We need the right-hand wall of a cotton candy cart's cabinet, 300 mm deep and 311 high; 4,000 a year. Datum: middle of the lower edge, outside face.

- Floor flange meets it 0 to 18 mm up, deck flange 113 to 129.
- Front and back panels, 1 mm thick, have their outer faces 149 mm from the middle.
- The closing drawer front must strike this part. Its end lies 16 mm in from our outside face; the control film begins 21.5 mm in.
- A shelf at the top hangs on four M5 screws, 139 mm to front and rear, 217 and 282 up. An upper one pulls with up to 185 N. Their nuts sit in two upright steel strips, 16 mm wide and 3 thick, welded to our inside face over these holes from 207 to 292 up.
- C14 inlet: 92 to the front, 97 up, cut-out 27.5 × 20, coated panel 1.2 mm.

The drive behind sheds up to 80 W. Give it 20 cm² of openings above the deck, none passing a 5 mm rod. Syrup splashes the outside.

The wall has to close two corners, carry a shelf and let air out. I make it from 1 mm DC01, laser cut and bent on the brake, then powder coated with the welded cabinet; the coat brings it to the inlet's 1.2 mm.

Both upright edges turn in by 21 mm and wrap round the front and back panels. That width gives the drawer front 5 mm to strike and stops 0.5 mm short of the control film. The returns also stiffen the sheet beside the shelf screws.

The four shelf holes are 6.6 mm, which leaves an M5 screw room to find its nut. Twelve slots of 50 × 4 mm, in three columns and four rows centred 247 mm up, give about 23.6 cm². They lie above the deck and below the shelf, which keeps most splashes off them; what runs off the cover's lip can still drip past. The inlet's cut-out has 2 mm corners.

The model, in CadQuery:

```python
"""Right side."""

import cadquery as cq

T = 1  # all panels; they are bent to an inside radius of one thickness
CAB_D = 300
CAB_H = 311
CAB_Z = 443
TOP = CAB_Z + CAB_H + T  # of the cover, which lies on the walls
POST = 21  # the sides wrap round the corners
VENT_L, VENT_W, VENT_PITCH, VENT_Z = 50, 4, 12, 690
CLEAR = {3: 3.4, 4: 4.5, 5: 5.5, 6: 6.6}  # clearance holes
INLET_CUT, INLET_Y, INLET_Z = (27.5, 20), -92, 540  # IEC 60320 C14
SHELF_SCREW_Y = 139
SHELF_SCREW_DROPS = (30, 95)
SIDES = (-1, 1)


def channel(width, leg, height, t=T):
    """Bent channel of these outside sizes, its back on 0."""
    inside = (
        cq.Workplane("XY", origin=(0, t, 0))
        .box(width - 2 * t, leg - t, height, centered=(True, False, False))
        .edges("|Z and <Y")
        .fillet(t)
    )
    return (
        cq.Workplane("XY")
        .box(width, leg, height, centered=(True, False, False))
        .edges("|Z and <Y")
        .fillet(2 * t)
        .cut(inside)
    )


def holes(plane, d, points, depth=2 * T):
    """Round cutters that reach depth to each side of the plane."""
    return cq.Workplane(plane).pushPoints(points).circle(d / 2).extrude(depth, both=True)


def vents():
    return (
        cq.Workplane("XZ", origin=(0, 0, VENT_Z - CAB_Z))
        .rarray(VENT_L + VENT_PITCH, VENT_PITCH, 3, 4)
        .slot2D(VENT_L, VENT_W)
        .extrude(2 * T, both=True)
    )


def make_left_side():
    screws = [(s * SHELF_SCREW_Y, TOP - CAB_Z - drop) for s in SIDES for drop in SHELF_SCREW_DROPS]
    return channel(CAB_D, POST, CAB_H).cut(holes("XZ", CLEAR[6], screws)).cut(vents())


inlet = (
    cq.Workplane("XZ", origin=(INLET_Y, 0, INLET_Z - CAB_Z))
    .rect(*INLET_CUT)
    .extrude(-T)
    .edges("|Y")
    .fillet(2)
)

result = make_left_side().cut(inlet)
```
